As the visible output of a toy robot's leg motor, this part passes up to 0.4 N m from the last gear to whatever the builder attaches, and in walking it takes 14 N on a crank pin. Heights count from the end of the gear's 10 mm journal: a cross-shaped socket, 6.86 mm across with 3.96 mm arms, goes 4.1 mm down into it, and two opposite hooks, 2.2 mm wide and 1 mm thick, thinning to 0.75 mm at the catch, with inner faces 3.5 mm from the axis, rise to 5.4 mm and catch inward by 0.35 mm at 4.2 mm. Builders need four 4.8 mm snap pins on a 16 mm circle and a 4.8 mm cross axle in the centre, in a piece whose middle is at 3.9 mm; it turns in a housing pocket 24 mm wide with its floor at -0.4 mm, from which a 12.8 mm bearing boss round the journal rises to -0.2 mm. The yearly need is 400,000.

Torque comes in through the gear's cross socket, so the disc has a matching spline, 6.9 x 4 mm, pressed in by 0.04 mm. At 0.4 N m each of its four arms carries 400 / (4 x 2.7) = 37 N on a flank of about 5.8 mm², or 6 MPa, which moulded ABS can take.

The gear's hooks hold the disc. They rise through slots in its back and catch in small windows. There are four windows for two hooks, so the disc fits at any quarter turn.

The disc is 23.6 mm wide and domes down to a 14 mm face. Four 4.9 mm pin holes surround the cross hole, which runs on through the spline. The pins' front recesses open to the rim, because the wall left there would be too thin to fill.

Slots from behind core out the thick parts between the holes. The mould parts at the largest diameter, and blades on its core form the hook slots.

The part in CadQuery (millimetres):

```python
"""Hub disc. About its parting, the middle of the four pin holes. Its spline is pressed into the hub gear, whose hooks catch under two of its four small windows."""

import math
import cadquery as cq

M = 8
BEAM_T = 7.8
BORE = 4.9
RECESS_D, RECESS_H = 6, 0.8
SHOULDER = BEAM_T / 2 - RECESS_H  # from the middle of a hole to the face that a pin's lip catches on
CROSS_D, CROSS_ARM = 4.9, 1.9  # a cross hole at its mouth; the draft closes it until its waist grips the axle's arms by 0.02
DRAFT = 0.6
HUB_D = 23.6
HUB_FACE_D = 14
HUB_DOME = (10.1, 2.6)
JOURNAL_L = 4.1
SPLINE = (6.9, 4)
HUB_CORE = (5.2, 8.2)
HOOK_AT, HOOK_T, HOOK_W, HOOK_L, HOOK_BARB, HOOK_NOSE = 3.5, (1, 0.75), 2.2, 4.2, 0.35, 1.2  # the hub gear's hooks, which hold the discs
HOOK_WINDOW = (3.1, 4.4)
CRANK = M


def lean(depth):
    return depth * math.tan(math.radians(DRAFT))


def cross(across, arm, start, end):
    """A cross that has its size at the height start and narrows by the draft to end."""
    plane = cq.Workplane("XY", origin=(0, 0, start))
    return (
        plane.rect(across, arm).extrude(end - start, taper=DRAFT)
        .union(plane.rect(arm, across).extrude(end - start, taper=DRAFT))
    )


def pockets(x0, x1, width, start, end, draft=DRAFT):
    """Four blocks around the axis, each from the radius x0 to x1, narrowing from start to end."""
    return (
        cq.Workplane("XY", origin=(0, 0, start))
        .polarArray((x0 + x1) / 2, 0, 360, 4)
        .rect(x1 - x0, width)
        .extrude(end - start, taper=draft)
    )


def pin_hole():
    """A hole of one module along z with its recesses."""
    half = [(BORE / 2 + lean(SHOULDER), SHOULDER), (RECESS_D / 2, SHOULDER), (RECESS_D / 2 + 0.02, M / 2), (0, M / 2)]
    return (
        cq.Workplane("XZ")
        .polyline([(BORE / 2, 0), *half, *[(r, -z) for r, z in half[::-1]]])
        .close()
        .revolve(360, (0, 0), (0, 1))
    )


low = JOURNAL_L - M
disc = (
    cq.Workplane("XZ")
    .moveTo(HUB_FACE_D / 2, BEAM_T / 2)
    .lineTo(0, BEAM_T / 2)
    .lineTo(0, low)
    .lineTo(HUB_D / 2 - 0.1, low)
    .lineTo(HUB_D / 2, 0)
    .threePointArc(HUB_DOME, (HUB_FACE_D / 2, BEAM_T / 2))
    .close()
    .revolve(360, (0, 0), (0, 1))
)

bosses = (
    cq.Workplane("XY")
    .polarArray(CRANK, 0, 360, 4)
    .circle(RECESS_D / 2 + 1)
    .extrude(BEAM_T / 2, taper=DRAFT)
    .intersect(cq.Workplane("XY").circle(HUB_D / 2 - 0.05).extrude(BEAM_T / 2, taper=DRAFT))
)
disc = disc.union(bosses)

# the recesses open to the rim, which is too thin to fill
openings = (
    cq.Workplane("XY", origin=(0, 0, M / 2))
    .polarArray(CRANK * 1.5, 0, 360, 4)
    .slot2D(CRANK + RECESS_D / 2, RECESS_D / 2)
    .extrude(SHOULDER - M / 2, taper=DRAFT)
)
disc = disc.cut(openings)

hole = pin_hole().val()
disc = disc.cut(cq.Workplane("XY").polarArray(CRANK, 0, 360, 4).eachpoint(lambda loc: hole.moved(loc)))

# Room for the hub gear's hooks in the back of a disc, and for them to spring
slot_w = HOOK_W + 0.3
disc = disc.cut(
    pockets(SPLINE[0] / 2, HOOK_AT + HOOK_T[1] + HOOK_BARB + 0.02, slot_w, low, low + HOOK_L + HOOK_NOSE + 0.2)
)
disc = disc.cut(pockets(HOOK_AT, CRANK, slot_w, low, -SHOULDER, draft=0))
disc = disc.cut(pockets(*HOOK_WINDOW, HOOK_W + 0.1, M / 2, low + HOOK_L - 0.05))

disc = disc.union(cross(*SPLINE, low, 0.1 - M))
mouth = 2 * lean(M / 2)
for side in (1, -1):
    disc = disc.cut(cross(CROSS_D + mouth, CROSS_ARM + mouth, side * M, 0))

# cored from behind
cores = (
    cq.Workplane("XY", origin=(0, 0, low))
    .polarArray(sum(HUB_CORE) / 2, 45, 360, 4)
    .slot2D(HUB_CORE[1] - HUB_CORE[0] + 3, 3)
    .extrude(0.6 - low, taper=DRAFT)
)
disc = disc.cut(cores)

result = disc
```
